Design the lid for a service opening in a machine console. It comes off a few times a year and otherwise keeps hands and dust away from mains wiring.

- Opening: 380 wide, 500 high, corner radius 10, in a flat 2 mm steel wall.
- Six M4 nuts in the wall, measured from the opening's centre: ±199 across, at heights -230, 0 and +230.
- Room on the outside: a mains inlet starts 293 below the centre, vent slots start 285 above it, and the wall ends 245 to either side.
- It must be earthed through a stud on its inner face, 150 toward the front and 55 up from the centre.
- Hands hold it by the rim.
- 300 a year.

Nothing loads this lid except a knock, so it stays a flat 2 mm DC01 plate, cut by laser. Folded edges would add stiffness, but a fold toward the wall would hold the plate off it and open a gap.

It measures 416 x 536 mm, 18 mm over the opening on every side. That puts the screws midway in the lap, 9 mm from the opening and 9 mm from the rim, and leaves 25 mm to the inlet and about 17 mm to the vents.

The six holes are Ø4.5, so the plate finds its nuts even if the wall has pulled a little in welding. Corners have a 10 mm radius and the rim is dressed, because people carry it by that edge. The earth stud is welded on and masked, so its contact face stays bare under the powder coat.

CAD program (CadQuery, mm):

```python
"""Service cover."""

import cadquery as cq

CLEAR = {3: 3.4, 4: 4.5, 5: 5.5, 6: 6.6, 8: 9, 10: 11, 12: 13.5}
SHEET = 2
HATCH_W, HATCH_H, HATCH_LAP = 380, 500, 18  # service hatch on the far side
HATCH_SPOTS = [(x * (HATCH_W + HATCH_LAP) / 2, z * 230) for x in (-1, 1) for z in (-1, 0, 1)]


def make_plate(w, h, t, r):
    """A flat plate with rounded corners, centred on the origin, from z = 0 up."""
    return cq.Workplane("XY").rect(w, h).extrude(t).edges("|Z").fillet(r)


def make_service_cover():
    return (
        make_plate(HATCH_W + 2 * HATCH_LAP, HATCH_H + 2 * HATCH_LAP, SHEET, 10)
        .faces(">Z")
        .workplane(origin=(0, 0, SHEET))
        .pushPoints(HATCH_SPOTS)
        .hole(CLEAR[4])
    )


result = make_service_cover()
```
